This is the piece that ties a gantry column to a concrete floor. The column is a 200 mm square tube, standing in the middle. Its top is closed on two of a gantry's four columns, and has a cable slot on the other two. Round it a sheet-steel pyramid, 740 x 370 mm outside where it meets the plate, is joined to both and helps to carry the load.

The worst case is a blow of 7 kN at the column's head, 2 m up, across the pyramid's short side. Four M20 resin anchors with 37 mm washers hold the column down; they are set through the plate after the gantry has been aligned. Floors are up to 5 mm out of level, and the column must be brought plumb before that. Coolant reaches the floor. Yearly need: 160.

The blow makes 7 kN x 2 m = 14 kN m. I put the anchors in two rows 430 mm apart, so each of the two on the lifting side takes about 16 kN. Their row lies 30 mm outside the pyramid, which leaves 11.5 mm between washer and sheet for the weld.

That 30 mm lever bends the rim. On a strip 70 mm wide, 20 mm of S235 sees about 105 MPa. The plate is 780 x 500 mm, with 24 mm anchor holes at 700 x 430 mm; they leave 2 mm round each stud.

Four M16 threads in the same rows, 240 mm apart, take levelling screws. On an uneven floor the plate would stand on their 12 mm ends alone, and the blow puts 16 kN on each: over 140 MPa, far more than a floor's concrete bears. So steel shims, 70 mm square with a 22 mm slot, are packed under the plate round each anchor, and the screws are backed off before the nuts are tightened. On the shims the blow presses the floor at about 4 MPa. A 24 mm hole in the middle lets air out of the tube during welding. The pyramid closes a second space round the tube, which that hole doesn't reach, and hot air would blow through its last weld. So another 24 mm hole, 230 mm from the middle along the plate's length and 90 mm across, vents that one. The outline and plain holes are laser-cut, the cut edges broken by 0.4 mm so that paint holds (the model shows this on the outline only), and the threads made after welding.

The model, in CadQuery:

```python
"""Base plate."""

import cadquery as cq

EDGE_BREAK = 0.4  # drawn on the outline only; the plate is too large to tumble

BASE_T = 20
ANCHOR_Y = 215

result = (
    cq.Workplane("XY")
    .box(780, 500, BASE_T, centered=(True, True, False))
    .edges("|Z")
    .fillet(10)
    .faces("|Z")
    .edges()
    .chamfer(EDGE_BREAK)
    .faces(">Z")
    .workplane(origin=(0, 0, BASE_T))
    .rarray(2 * 350, 2 * ANCHOR_Y, 2, 2)
    .hole(24)  # M20 anchors
    .rarray(2 * 120, 2 * ANCHOR_Y, 2, 2)
    .hole(16)  # levelling screws, backed off once the anchors are shimmed
    .pushPoints([(0, 0), (230, 90)])
    .hole(24)  # vents for tube and pyramid
)
```
